Hidden hinge for a robot's rear door, lower half; a second arm higher up shares the load. Datum: robot centre, X forward, Y left.

The pivot is an 8 mm shoulder screw, 10 mm long under its head, at (-250, 180), inside the fixed side panel. That panel's rear edge is at (-299, 141), and the door must swing 85 degrees outward round it. The shut door's inner face runs through about (-301, 129), (-325, 0) and (-310, -108), and the arm joins it there.

The arm turns on a 1.6 mm washer over a 4 mm deck. The deck has a 9 mm wide curved slot, 25 mm from the pivot, for an 8 mm stop. With the door shut the stop stands at 45 degrees from X toward Y; it runs clockwise from there to the slot's far end, which ends the swing.

Load: 100 N against the open door's far edge, 322 mm from the pivot, half of it on this arm. 60 a year.

A straight arm would strike the side panel's edge, which lies 63 mm from the pivot. I take the arm round it in a gooseneck centred on the pivot, with an inner radius of 70 mm, so the same 7 mm of clearance stays through the whole swing.

Everything lies in one plane, so the arm is laser-cut from 8 mm 5052 aluminium, drilled and tapped. A curved strip about 21 mm deep follows the door from side to side for bonding and stiffens it.

Pushed against its stop, the arm takes 50 × 0.322 = 16 N m. The narrowest section, between neck and pivot, is 15 mm wide: 16,000/(8 × 15²/6) = 53 MPa, under a third of yield. A tail at the pivot has an M8 thread 25 mm out. A screw there dips into the deck's slot and takes 16/0.025 = 640 N at the end of the swing. The pivot's bore is 8.3 mm, for free turning by hand.

The part in CadQuery (millimetres):

```python
"""Lower door arm."""

import math
import cadquery as cq

HEIGHT = 1500
WALL = 3
BOND = 0.1
HEAD_INSET = 8
TOWER = [
    (40, -343, 343, 343, 0, 2, 2),
    (105, -343, 343, 343, 0, 2, 2),
    (215, -330, 320, 323, -6, 2, 2),
    (450, -328, 294, 298, -25, 2.1, 2.15),
    (650, -328, 271, 282, -45, 2.2, 2.3),
    (850, -325, 232, 263, -65, 2.1, 2.5),
    (1100, -319, 160, 236, -90, 2.2, 2.8),
    (1240, -314, 125, 219, -105, 2.5, 3),
    (1300, -312, 98, 207, -110, 2.4, 3),
    (1360, -310, 58, 184, -120, 2.2, 2.8),
    (1420, -307, 29, 170, -130, 2.2, 2.7),
    (1470, -304, 3, 160, -145, 2.2, 2.7),
    (1520, -300, -50, 148, -170, 2.3, 2.7),
]
SCREEN_TILT, SCREEN_X, SCREEN_Z = 21, 210, 956
CHEST_HALF, CHEST_FOOT, CHEST_TOP, CHEST_R = 158, -270, 335, 65  # in the screen's plane
CHEST_FLARE, CHEST_DEPTH, CHEST_BLEND, CHEST_EDGE, CROWN_R = 0.35, 220, 45, 22, 34
BEARINGS = [0, 9, 17, 23, 28, 32, 35, 37.5, 40, 42.5, 45, 48, 52, 57, 63, 70, 78, 87, 97, 108, 119, 130, 141, 151, 161, 171, 180]
LEVELS = [70, 90, 110, 135, 165, 200, 245, 300, 365, 430, 490, 540, 578, 605, 625, 641, 655, 667, 678, 688, 698, 708, 719, 731, 745, 762, 783, 810, 845, 890, 945, 1005,
          1060, 1110, 1150, 1182, 1207, 1227, 1244, 1260, 1275, 1290, 1305, 1321, 1338, 1357, 1378, 1400, 1422, 1442, 1459, 1473, 1484, 1493, 1499.5, 1504, 1506.7, 1507.9]
DECK_T = 4
EQUIPMENT_Z = 500
EQUIPMENT_TOP = EQUIPMENT_Z + DECK_T
HINGE_X = -250
HINGE_Y = 180
ARM_T = 8
ARM_LIFT = 1.6
NECK_RADII = (70, 86)
NECK_ANGLES = (238, 322)
EYE_R = 11
ARM_W = 24
PIVOT_D = 8
TAIL_R = 25
TAIL_ANGLE = 45
TAIL_W = 18
UP = (0, 0, 1)
AHEAD = (1, 0, 0)
LEFT = (0, 1, 0)
SIN, COS = math.sin(math.radians(SCREEN_TILT)), math.cos(math.radians(SCREEN_TILT))
FAR = 400


def polar(r, angle):
    return r * math.cos(math.radians(angle)), r * math.sin(math.radians(angle))


def arcs(sketch, points):
    """Carries a line on from the first of the points, by arcs through the others."""
    for k in range(1, len(points) - 1, 2):
        sketch = sketch.threePointArc(points[k], points[k + 1])
    return sketch


def sector(plane, inner, outer, first, last):
    there = [polar(inner, a) for a in (first, (first + last) / 2, last)]
    back = [polar(outer, a) for a in (last, (first + last) / 2, first)]
    return arcs(arcs(plane.moveTo(*there[0]), there).lineTo(*back[0]), back).close()


def tower_row(z):
    """The tower's sizes at a height, on curves through its rows that never overshoot them."""
    k = min(max(sum(r[0] <= z for r in TOWER) - 1, 0), len(TOWER) - 2)

    def rate(i, c):
        p, q = ((TOWER[j + 1][c] - TOWER[j][c]) / (TOWER[j + 1][0] - TOWER[j][0]) for j in (max(i - 1, 0), min(i, len(TOWER) - 2)))
        return 2 * p * q / (p + q) if p * q > 0 else 0

    a, b = TOWER[k:k + 2]
    h = b[0] - a[0]
    t = (z - a[0]) / h
    return [(1 + 2 * t) * (1 - t) ** 2 * a[c] + t * (1 - t) ** 2 * h * rate(k, c) + t * t * (3 - 2 * t) * b[c] + t * t * (t - 1) * h * rate(k + 1, c) for c in range(1, 7)]


def corner(a, b, r):
    """Distance from the rounded edge between two faces that lie a and b away."""
    return math.hypot(max(a + r, 0), max(b + r, 0)) + min(max(a, b) + r, 0) - r


def outside(x, y, z):
    """How far a point is outside the skin: the tower, with the chest blended on, faced for the screen and crowned."""
    rear, front, half, mid, n_front, n_rear = tower_row(z)
    long, n = (front - mid, n_front) if x > mid else (mid - rear, n_rear)
    tower = ((abs((x - mid) / long) ** n + abs(y / half) ** n) ** (1 / n) - 1) * half
    out, up = (x - SCREEN_X) * COS + (z - SCREEN_Z) * SIN, (z - SCREEN_Z) * COS - (x - SCREEN_X) * SIN
    chest = corner(abs(y) - CHEST_HALF, max(CHEST_FOOT - up, up - CHEST_TOP), CHEST_R) + CHEST_FLARE * out * (1 + out / CHEST_DEPTH)
    body = -corner(-tower, -chest, CHEST_BLEND)
    return corner(corner(body, out - HEAD_INSET, CHEST_EDGE), z - HEIGHT - HEAD_INSET, CROWN_R)


def skin_point(start, way):
    """Where a ray from inside meets the skin, and the normal there."""
    near, far = 0, 2 * FAR
    for _ in range(28):
        t = (near + far) / 2
        spot = [s + t * w for s, w in zip(start, way)]
        near, far = (t, far) if outside(*spot) < 0 else (near, t)
    slope = [outside(*(s + v / 50 for s, v in zip(spot, w))) - outside(*(s - v / 50 for s, v in zip(spot, w))) for w in (AHEAD, LEFT, UP)]
    return cq.Vector(*spot), cq.Vector(*slope).normalized()


def section(z):
    spine = 60 * math.sin(math.pi * min(z, 1100) / 1400) ** 2 - 170 * (max(z - 700, 0) / 800) ** 1.5  # runs behind the chest and up into the head
    return [skin_point((spine, 0, z), (*polar(1, a), 0)) for a in BEARINGS]


def hull(depth):
    """All that lies so far or further under the skin."""
    wires = []
    for z in LEVELS:
        left = [spot - normal * depth for spot, normal in section(z)]
        if z in (LEVELS[0], LEVELS[-1]):
            left = [cq.Vector(p.x, p.y, left[0].z) for p in left]
        points = left[::-1] + [cq.Vector(p.x, -p.y, p.z) for p in left[1:-1]]
        outline = cq.Edge.makeSpline(points, periodic=True, parameters=[180 - a for a in BEARINGS[:0:-1]] + [180 + a for a in BEARINGS])
        wires.append(cq.Wire.assembleEdges([outline]))
    return cq.Solid.makeLoft(wires)


def seat(body, start, way):
    """Where a ray from inside meets a hull, and the normal there."""
    start, way = cq.Vector(*start), cq.Vector(*way)
    ray = cq.Edge.makeLine(start, start + way * (2 * FAR)).intersect(body)
    spot = max((cq.Vector(*v.toTuple()) for v in ray.Vertices()), key=lambda p: p.dot(way))
    side = max(body.Faces(), key=lambda f: f.Area())
    return spot, side.normalAt(spot)


def plan(z, bearing, depth, centre=0):
    """The point of a level's outline at a bearing, so far under the skin."""
    way = (*polar(1, bearing), 0)
    spot, normal = skin_point((centre, 0, z), way)
    way = cq.Vector(*way)
    spot = spot - way * (depth / normal.dot(way))
    return round(spot.x, 2), round(spot.y, 2)


def spread(first, last, count):
    return [first + (last - first) * k / (count - 1) for k in range(count)]


def bond_line(z, first, last, count=7, depth=WALL, centre=0):
    """Points on the inside of a shell, less the adhesive."""
    body = hull(depth)
    seats = [seat(body, (centre, 0, z), (*polar(1, a), 0)) for a in spread(first, last, count)]
    spots = [spot - normal * (BOND / 2) for spot, normal in seats]
    return [(round(p.x, 2), round(p.y, 2)) for p in spots]


z = EQUIPMENT_TOP + ARM_LIFT + ARM_T
rim, inner = bond_line(z, 157, 199, 7), [plan(z, a, ARM_W) for a in spread(157, 199, 3)]
hinge = cq.Workplane("XY", origin=(HINGE_X, HINGE_Y, 0))

band = arcs(cq.Workplane("XY").moveTo(*rim[0]), rim).lineTo(*inner[-1])
band = arcs(band, inner[::-1]).close().extrude(ARM_T)

neck_w = NECK_RADII[1] - NECK_RADII[0] - 1
neck_r = sum(NECK_RADII) / 2

result = (
    band
    .cut(hinge.circle(NECK_RADII[0]).extrude(ARM_T))
    .union(sector(hinge, *NECK_RADII, *NECK_ANGLES).extrude(ARM_T))
    .union(hinge.pushPoints([polar(neck_r / 2, NECK_ANGLES[1])]).slot2D(neck_r + neck_w, neck_w, NECK_ANGLES[1]).extrude(ARM_T))
    .union(hinge.pushPoints([polar(TAIL_R / 2, TAIL_ANGLE)]).slot2D(TAIL_R + TAIL_W, TAIL_W, TAIL_ANGLE).extrude(ARM_T))
    .union(hinge.circle(EYE_R).extrude(ARM_T))
    .cut(hinge.pushPoints([polar(TAIL_R, TAIL_ANGLE)]).circle(8 / 2).extrude(ARM_T))
    .cut(hinge.circle(PIVOT_D / 2 + 0.15).extrude(ARM_T))
)
```
